- Holds two decks of a spraying drone apart and carries one corner of the battery.
- Lower deck's top face to upper deck's underside: 94 mm.
- From below, an M6×16 screw comes through the 3 mm deck. From above, an M6×30 screw comes through a 12 mm battery rail and the 3 mm deck. Both are on the pillar's axis.
- Load: a quarter of a 63 kg battery at 3 g, about 460 N, either way.
- Damp air, some chemical mist.
- Needed: 40 a year.

At 460 N almost any section is strong enough; the threads decide the size. The screws reach 13 mm into the lower end and 15 mm into the upper, so both ends are tapped M6 to 18 mm and neither screw bottoms.

A 14 mm round bar leaves 4 mm of metal round each thread and a useful shoulder on the deck. The stress beside the thread is 460 / 126 = 3.7 MPa. 6061-T6 bright bar needs no turning on its outside: the lathe only faces it to 94 mm, breaks the edges by 0.5 mm and taps the ends. Both ends are the same, so it can't be fitted upside down. It is left bare, since 6061 stands the damp.

The model, in FreeCAD:

```python
"""Pillar."""

import FreeCAD as App
import Part
from FreeCAD import Vector

UP = Vector(0, 0, 1)
DOWN = Vector(0, 0, -1)
PITCH = {3: 0.5, 4: 0.7, 5: 0.8, 6: 1, 8: 1.25}
SOCKET_H = 47
PILLAR_D = 14
PILLAR_THREAD = 18


def tapped(shape, at, way, d, depth):
    """A blind thread, with the tap drill two pitches deeper."""
    shape = shape.cut(Part.makeCylinder(d / 2, depth, at, way))
    return shape.cut(Part.makeCylinder((d - PITCH[d]) / 2, depth + 2 * PITCH[d], at, way))


def turned(*profile):
    """Half a section, as (radius, z) corners."""
    points = [Vector(x, 0, z) for x, z in profile]
    return Part.Face(Part.makePolygon(points + points[:1]))


r, h = PILLAR_D / 2, 2 * SOCKET_H
section = turned((0, 0), (r - 0.5, 0), (r, 0.5), (r, h - 0.5), (r - 0.5, h), (0, h))
pillar = section.revolve(Vector(0, 0, 0), UP, 360)
pillar = tapped(pillar, Vector(0, 0, 0), UP, 6, PILLAR_THREAD)
pillar = tapped(pillar, Vector(0, 0, h), DOWN, 6, PILLAR_THREAD)

result = pillar
Part.show(result)
```
